- Sits on a diesel engine's flywheel and drives two separate belts.
- Datum: the flywheel's outer face.
- Flywheel: 30 mm spigot, 5 mm high; three M10 threads, 22 mm deep, on a 56 mm circle.
- Inner belt: two B sections at 12.5 and 31.5 mm, to a pump pulley of 140 mm pitch diameter that should run at about 1,960 rpm.
- Outer belt: three B sections at 50.5, 69.5 and 88.5 mm, to a 224 mm pulley.
- Both belts are cogged and banded.
- Engine: 87 N m at 2,200 rpm, from one cylinder, so the torque pulses.
- Side guard at 122 mm.
- Yearly need: 500.

The pump's speed sets the size: 140 x 1,960 / 2,200 = 125 mm of pitch diameter. Cogged belts bend round that.

The size also sets the grooves' angle. They open at 34 degrees; 38 is for B pulleys over 190 mm of pitch diameter. In that wider groove the bent belts would bear on their lower edges, grip less and wear early. The grooves' top width is 16.6 mm, which gives the B section its 14 mm at the pitch line.

One casting carries all five grooves. Two stacked pulleys would need a second joint in a place that takes every pulse of the engine. Cast iron is sand-cast, then turned and drilled. The rim is 133.4 mm across and 101 mm long.

The web is 14 mm thick and lies against the flywheel, centred by its 30 mm bore. M10 screws 30 mm long then reach 16 mm into the threads. They go in through a recess of 84 mm, which narrows to 76 mm at the web and still clears the screw heads. It leaves 10.7 mm of iron under the grooves.

At the screws' circle the torque is 87 / 0.028 = 3.1 kN. Three tight M10 screws hold several times that by friction, which leaves a margin for the pulses.

The part in OpenSCAD (millimetres):

```openscad
// Engine pulley, its axis along z; the flywheel's outer face is at z = 200.

$fn = 180;
eps = 0.1;

CLEAR = 11;  // M10 clearance holes
FLYWHEEL_X = 200;

// B section, for pitch diameters up to 190
GROOVE_PITCH = 19;
GROOVE_TOP = 16.6;
GROOVE_DEEP = 14;
GROOVE_ANGLE = 34;
GROOVE_RISE = 4.2;

GROOVES = [for (k = [0:4]) FLYWHEEL_X + 12.5 + k * GROOVE_PITCH];
ENGINE_PD = 125;
PULLEY_OUT = GROOVES[4] + 12.5;
ENGINE_PCD = 56;

bore = 30;
web = 14;
recess = 84;
edge = 0.5;  // lead-in chamfer


// Holes along z, evenly spaced on a pitch circle.
module bores(pcd, count, d, z0, z1) {
    for (k = [0:count - 1])
        rotate([0, 0, 360 * k / count])
            translate([pcd / 2, 0, z0])
                cylinder(d = d, h = z1 - z0);
}

// The four corners [radius, z] of a belt groove.
function groove(pd, z, deep = GROOVE_DEEP) =
    let (top = pd / 2 + GROOVE_RISE,
         narrow = GROOVE_TOP / 2 - deep * tan(GROOVE_ANGLE / 2))
    [[top, z - GROOVE_TOP / 2], [top - deep, z - narrow],
     [top - deep, z + narrow], [top, z + GROOVE_TOP / 2]];

// Rim and bore as [radius, z] lines; the recess keeps its draft.
module pulley_section(pd, grooves, z0, z1, bore, web, recess) {
    top = pd / 2 + GROOVE_RISE;
    rim = [
        [top - edge, z0], [top, z0 + edge],
        for (z = grooves) each groove(pd, z),
        [top, z1 - edge], [top - edge, z1]
    ];
    dish = [
        [recess / 2, z1],
        [recess / 2 - 1.5, z0 + web + 3],
        [recess / 2 - 4, z0 + web]
    ];
    hub = [
        [bore / 2 + edge, z0 + web], [bore / 2, z0 + web - edge],
        [bore / 2, z0 + edge], [bore / 2 + edge, z0]
    ];
    polygon(concat(rim, dish, hub));
}

difference() {
    rotate_extrude()
        pulley_section(ENGINE_PD, GROOVES, FLYWHEEL_X, PULLEY_OUT, bore, web, recess);
    bores(ENGINE_PCD, 3, CLEAR, FLYWHEEL_X - eps, FLYWHEEL_X + web + eps);
}
```
